Design what goes between a small metal stand and a turntable's deck. The stand carries a record cleaning arm, weighs about 170 g in all, and is not fixed down. The pad must keep it from sliding when the arm is lifted and swung by hand, and must not scratch lacquer or veneer.

It attaches to the flat underside of a round steel base. That flat is 39 mm across, inside a 0.5 mm chamfer. Nothing may show beyond the chamfer. Keep the pad under 2 mm thick, because whatever it adds raises the arm above low records. The stand should not rock on it when someone touches the arm. Indoor use, with an occasional damp wipe. 10,000 a year.

Grip without scratching points to rubber. EPDM stands up to damp and age, and comes as sheet with adhesive already on it, so fitting is one press by hand.

The outline is a plain disc, 39 mm across, which covers the whole flat and ends where the chamfer begins. A full disc also puts the tipping edge as far out as the flat allows, at 19.5 mm from the axis; separate small feet would bring it inward between them.

The sheet is 1 mm thick. That is half the height allowed, and a thin layer gives little when the stand is pushed sideways. A flat outline needs only a steel-rule die, which is cheap for 10,000 a year, where moulding would need a cavity for the same disc.

The part in CadQuery (millimetres):

```python
"""Foot pad."""

import cadquery as cq

FOOT_D, FOOT_T = 39, 1

result = cq.Workplane("XY").circle(FOOT_D / 2).extrude(FOOT_T)
```
